Visitors see and touch this part: the left hand of a reception robot, a simple mitten with its thumb pointing forward. It may hold a leaflet or key card of up to 0.2 kg.

It plugs into the forearm. From the wrist, on the forearm's axis:
- a sleeve of 62 mm outside and 56 mm inside ends at the wrist;
- in it runs a 25 mm tube, its axis 9 mm nearer the body, which stops 6 mm above the wrist;
- one M4 countersunk screw, 17 mm above the wrist, enters from the body's side, crosses sleeve and tube, and ends 9 mm beyond the axis.

A guest may pull the fingertips with 50 N in any direction. The hand should be light, since the shoulder lifts it, and have no sharp edges. It is painted. 100 a year.

A free shape at 100 a year, with no money in a mould, points to sintered PA12, smoothed and painted.

The palm is 108 mm long and up to 64 mm wide, and thins to 19 mm toward the fingers. The thumb reaches 63 mm forward. All sections have rounded corners. That alone would leave sharp edges round the end faces of thumb and fingertips, 90 degrees on the thumb's outer side, so these are rounded too: to a radius of 1.5 mm on the thumb and 1 mm on the fingertips, as 2 mm would not fit their slanting corners. The thumb begins inside the palm, with the inner side of its first section at -15: at -17 it would stand up to 1.3 mm out of the palm's inner side, as a sharp ledge.

A spigot of 55.6 mm diameter and 30 mm length fills the sleeve and takes the bending of a pull, so the screw only holds the hand in. A 25.4 mm socket receives the tube. The M4 insert sits beyond the tube and is fitted from the outer side, so that the screw draws it deeper into the nylon.

To save weight the palm is hollow, with walls of 4 mm, or 3.4 mm where the inner side slopes. The loose powder leaves through a 10 mm hole from the cavity into the tube's socket, where the tube hides it.

CAD program (build123d, mm):

```python
"""Left hand."""

import functools
from build123d import *

UP = (0, 0, 1)
UNDER = (Align.CENTER, Align.CENTER, Align.MAX)
CLEAR = {2.2: 2.4, 2.9: 3.2, 3: 3.4, 4: 4.5, 5: 5.5, 6: 6.6}  # clearance holes


def at(origin, z_dir=UP, x_dir=None):
    return Plane(origin=origin, x_dir=x_dir, z_dir=z_dir).location


ARM_D = 62
ARM_WALL = 3
CORE_D = 25
CORE_IN = 9
CORE_SHORT = 6
WRIST_SCREW = 17
PALM_ROWS = [(0, -19, 25, -20, 20), (14, -18, 27, -27, 27), (32, -15, 27, -31, 31), (68, 8, 27, -32, 32), (90, 7, 26, -31, 30), (103, 7, 23, -27, 21), (108, 10, 20, -21, 12)]  # along, inner, outer, rear, front
THUMB_ROWS = [(15, 2, 32, -15, 26), (30, 8, 46, -16, 27), (52, 48, 66, 2, 26), (63, 54, 63, 3, 26)]  # ahead, from and to along the hand, inner, outer; the first is sunk in the palm


def bore(places, d, depth, above=0):
    """Holes that go down from each place."""
    with Locations(*[place * Pos(0, 0, above) for place in places]):
        Cylinder(d / 2, depth + above, align=UNDER, mode=Mode.SUBTRACT)


def outline(points, mode=Mode.ADD):
    """A polygon in the open sketch; a third number rounds that corner."""
    with BuildSketch(mode=Mode.PRIVATE) as shape:
        corners = [p[:2] for p in points]
        turn = sum(a[0] * b[1] - a[1] * b[0] for a, b in zip(corners, corners[1:] + corners[:1]))
        Polygon(*corners[::1 if turn > 0 else -1], align=None)
        for x, y, r in (p for p in points if len(p) > 2):
            fillet(shape.vertices().sort_by_distance((x, y, 0))[0], r)
    add(shape.sketch, mode=mode)


def chamfered(rows):
    """A turned outline with its chamfers worked out."""
    out = []
    for before, (d, z, *size), after in zip(rows[-1:] + rows, rows, rows[1:] + rows[:1]):
        for other in (before, after) if size else ():
            way = Vector((other[0] - d) / 2, other[1] - z).normalized() * size[0]
            out.append((d + 2 * way.X, z + way.Y))
        out += [] if size else [(d, z)]
    return out


def turn(rows, mode=Mode.ADD):
    with BuildSketch(Plane.XZ) as half:
        outline([(d / 2, z) for d, z in chamfered(rows)])
    revolve(half.sketch, Axis.Z, mode=mode)


WRIST_PLACE = at((0.3 - ARM_D / 2, 0, WRIST_SCREW), (-1, 0, 0), UP)  # the screw passes the core into an insert in the hand
WRIST_INSERT = at((CORE_D / 2 - CORE_IN + 9.2, 0, WRIST_SCREW), (1, 0, 0), UP)


@functools.cache
def make_left_hand():
    """A flat mitten with the thumb ahead; its origin is at the wrist."""
    with BuildPart() as hand:
        for along, inner, outer, rear, front in PALM_ROWS:
            with BuildSketch(Plane.XY.offset(-along)):
                with Locations(((inner + outer) / 2, -(rear + front) / 2)):
                    RectangleRounded(outer - inner, front - rear, 4)
        loft(ruled=True)
        fillet(hand.faces().sort_by(Axis.Z)[0].edges(), 1)  # fingertips
        for ahead, start, end, inner, outer in THUMB_ROWS:
            with BuildSketch(Plane.XZ.offset(ahead)):
                with Locations(((inner + outer) / 2, -(start + end) / 2)):
                    RectangleRounded(outer - inner - 0.6, end - start, 2.5)
        loft(ruled=True)
        fillet(hand.faces().sort_by(Axis.Y)[0].edges(), 1.5)  # tip of the thumb
        turn([(0, 0), (ARM_D - 2 * ARM_WALL - 0.4, 0), (ARM_D - 2 * ARM_WALL - 0.4, 30, 1), (0, 30)])  # spigot
        for along, inner, outer, rear, front in PALM_ROWS[1:4]:  # hollow
            with BuildSketch(Plane.XY.offset(-along)):
                with Locations(((inner + outer) / 2, -(rear + front) / 2)):
                    RectangleRounded(outer - inner - 2 * ARM_WALL - 2, front - rear - 2 * ARM_WALL - 2, 2)
        loft(ruled=True, mode=Mode.SUBTRACT)
        bore([Pos(-CORE_IN, 0, 30)], CORE_D + 0.4, 30 - CORE_SHORT + 1)
        bore([Pos(-2, 0, 30)], 10, 30 + PALM_ROWS[1][0] + 2)  # lets the powder out
        bore([WRIST_PLACE], CLEAR[4], ARM_D)
        bore([WRIST_INSERT], 5, 8)
        bore([WRIST_INSERT], 7, 0, ARM_D / 2)
    return hand.part


result = make_left_hand()
```
